- Where the supply cable enters a hoist's iron frame, this part closes the opening, carries the cable gland and shelters it from above.
- Datum: the centre of the 25 mm wire opening, in a flat upright pad about 94 mm high and 56 mm wide.
- The pad has four M5 threads, 39 mm above and below the centre and 20 mm to either side.
- An O-ring of 30 mm bore and 2 mm cord seals round the opening.
- Gland: M20 × 1.5, 24 mm across flats, standing out 25 mm from its seat. It must be reached with a spanner.
- The 11.5 mm cable leaves the gland outward and hangs down. A strain wire above the gland takes its weight.
- The gland's axis is level under load, and points 20° downward when the hoist hangs empty.
- IP54, up to 40 °C. 3,000 a year.

Plate, gland thread, seal groove, hood and lug come out of one mould, which 3,000 a year pay for. Glass-filled nylon is stiff enough for the lug and does not rust. The thread needs a core that unscrews, and the lug a slide beneath it.

The plate is 5 mm thick, which gives the gland's thread 3.3 turns. The groove in its back is 1.5 mm deep and squeezes the 2 mm cord by a quarter.

A round hood stands 49 mm out from the pad above the gland, which itself ends at 30 mm. Below, the hood falls to about 12 mm, so the cable can bend down and water runs out. Between its wall and the gland's hexagon, 11.7 mm stay free for a spanner. The wall thins from 4.3 to 3.2 mm outward, so that it leaves the mould.

The strain wire hooks into a 6.2 mm hole in the lug, 52 mm above the gland's axis, and keeps the cable's weight off the gland.

The part in build123d (millimetres):

```python
"""Cable entry. Drawn on the frame's pad: x up, z outward."""

from math import hypot
from build123d import *

DRAFT = 1
MOULD_R = 0.6
ENTRY_W = 56
ENTRY_H = 92
ENTRY_T = 5
ENTRY_REACH = 49
ENTRY_LUG = 59
ENTRY_LUG_W = 18
ENTRY_SEAL, SEAL_GROOVE = (30, 2), (2.8, 1.5)  # O-ring: bore and cord; its groove: width and depth
ENTRY_SCREWS = [(y, z) for y in (-39, 39) for z in (-20, 20)]
CUT, COMMON = Mode.SUBTRACT, Mode.INTERSECT
INSIDE, OUTSIDE = -1, 1
ORIGIN = ((0, 0),)


def outline(points):
    """A polygon; a third number rounds that corner."""
    if sum(a[0] * b[1] - a[1] * b[0] for a, b in zip(points, [*points[1:], points[0]])) < 0:
        points = points[::-1]
    face = Face(Wire.make_polygon([p[:2] for p in points]))
    for x, y, radius in (p for p in points if len(p) == 3):
        face = face.fillet_2d(radius, [min(face.vertices(), key=lambda v: hypot(v.X - x, v.Y - y))])
    return Sketch([face])


def oblong(x0, x1, y0, y1, radius=0):
    return outline([(x, y, radius) if radius else (x, y) for x, y in ((x0, y0), (x1, y0), (x1, y1), (x0, y1))])


def disc(d, centre=(0, 0)):
    with BuildSketch() as sketch:
        with Locations(centre):
            Circle(d / 2)
    return sketch.sketch


def pad(sketch, start, end, mode=Mode.ADD, plane=Plane.XY):
    extrude(plane.offset(start) * sketch, end - start, dir=plane.z_dir, mode=mode)


def boss(d, start, end, places=ORIGIN, plane=Plane.XY, mode=Mode.ADD):
    with BuildSketch() as sketch:
        with Locations(*places):
            Circle(d / 2)
    pad(sketch.sketch, start, end, mode, plane)


def hole(d, start, end, places=ORIGIN, plane=Plane.XY):
    boss(d, start, end, places, plane, CUT)


def turned(profile, mode=Mode.ADD):
    """Revolves (radius, z) points about z."""
    revolve(Plane.XZ * outline(profile), Axis.Z, mode=mode)


def tapered(sketch, start, end, draft, radius=0, plane=Plane.XY):
    """A body that narrows by the draft from start to end, where its edges are rounded."""
    with BuildPart() as part:
        extrude(sketch, abs(end - start), dir=(0, 0, 1), taper=draft)
        if radius:
            fillet(part.faces().sort_by(Axis.Z)[-1].edges(), radius)
    return plane.offset(start) * (part.part if end > start else part.part.mirror(Plane.XY))


def corners_of(part, side=INSIDE):
    """The sharp edges that stand out (OUTSIDE), or those that lie in a corner (INSIDE)."""
    faces_at = {}
    for face in part.faces():
        for edge in face.edges():
            if edge.length > 0.001:
                faces_at.setdefault(edge, []).append((face.normal_at(edge @ 0.5), edge % 0.5))
    return [edge for edge, ((normal, way), *others) in faces_at.items() if others and side * normal.cross(others[0][0]).dot(way) > 0.1]


def under_lug():
    """The edge view of the room that a slide forms between the cable entry's plate and its lug."""
    return outline([(28, ENTRY_T + 0.4), (ENTRY_LUG + 40, ENTRY_T - 0.6), (ENTRY_LUG + 40, ENTRY_REACH - 4), (28, ENTRY_REACH - 5.2)])


def entry_groove():
    inner, (width, depth) = ENTRY_SEAL[0] / 2, SEAL_GROOVE
    with BuildPart() as part:
        turned([(inner - 0.1, 0), (inner, depth, 0.4), (inner + width - 0.1, depth, 0.4), (inner + width, 0)])
    return part.part


half, plate = ENTRY_LUG_W / 2, oblong(-ENTRY_H / 2, ENTRY_H / 2, -ENTRY_W / 2 - 0.5, ENTRY_W / 2 + 0.5, 6)
with BuildPart() as lug:  # for the supply cable's strain wire
    add(tapered(outline([(26.5, -half), (ENTRY_LUG, -half, 6), (ENTRY_LUG, half, 6), (26.5, half)]), ENTRY_REACH - 6, ENTRY_REACH - 1, DRAFT))
    pad(oblong(26.5, ENTRY_H / 2 - 0.5, -half, half), 1, ENTRY_T + 1)
    pad(under_lug(), -half, half, CUT, Plane.XZ)
    add(tapered(disc(6.2, (ENTRY_LUG - 7, 0)), ENTRY_REACH, ENTRY_REACH - 6, DRAFT), mode=CUT)
    add(tapered(disc(5, (ENTRY_LUG - 25, 0)), ENTRY_REACH, ENTRY_REACH - 2, 3, MOULD_R), mode=CUT)
with BuildSketch() as foot:
    add([plate, disc(62.5)])
with BuildPart() as part:
    turned([(0, 0), (ENTRY_H, 0), (ENTRY_H, ENTRY_T), (29.9, ENTRY_T, 1), (29.4, ENTRY_REACH), (26.2, ENTRY_REACH), (25.6, ENTRY_T, 1), (0, ENTRY_T)])
    pad(outline([(-35, 10), (-22, 12, 20), (14, ENTRY_REACH, 20), (35, ENTRY_REACH), (35, 60), (-35, 60)]), -40, 40, CUT, Plane.XZ)
    fillet([edge for edge in corners_of(part, OUTSIDE) if edge.center().Z > 2 * ENTRY_T], 0.9)
    add(tapered(foot.sketch, 0, ENTRY_REACH + 1, DRAFT), mode=COMMON)
    add(lug.part)
    hole(20, 0, ENTRY_T)  # M20 x 1.5 for the gland
    add([entry_groove(), *[tapered(disc(5.6, place), ENTRY_T, 0, DRAFT) for place in ENTRY_SCREWS]], mode=CUT)

result = part.part
```
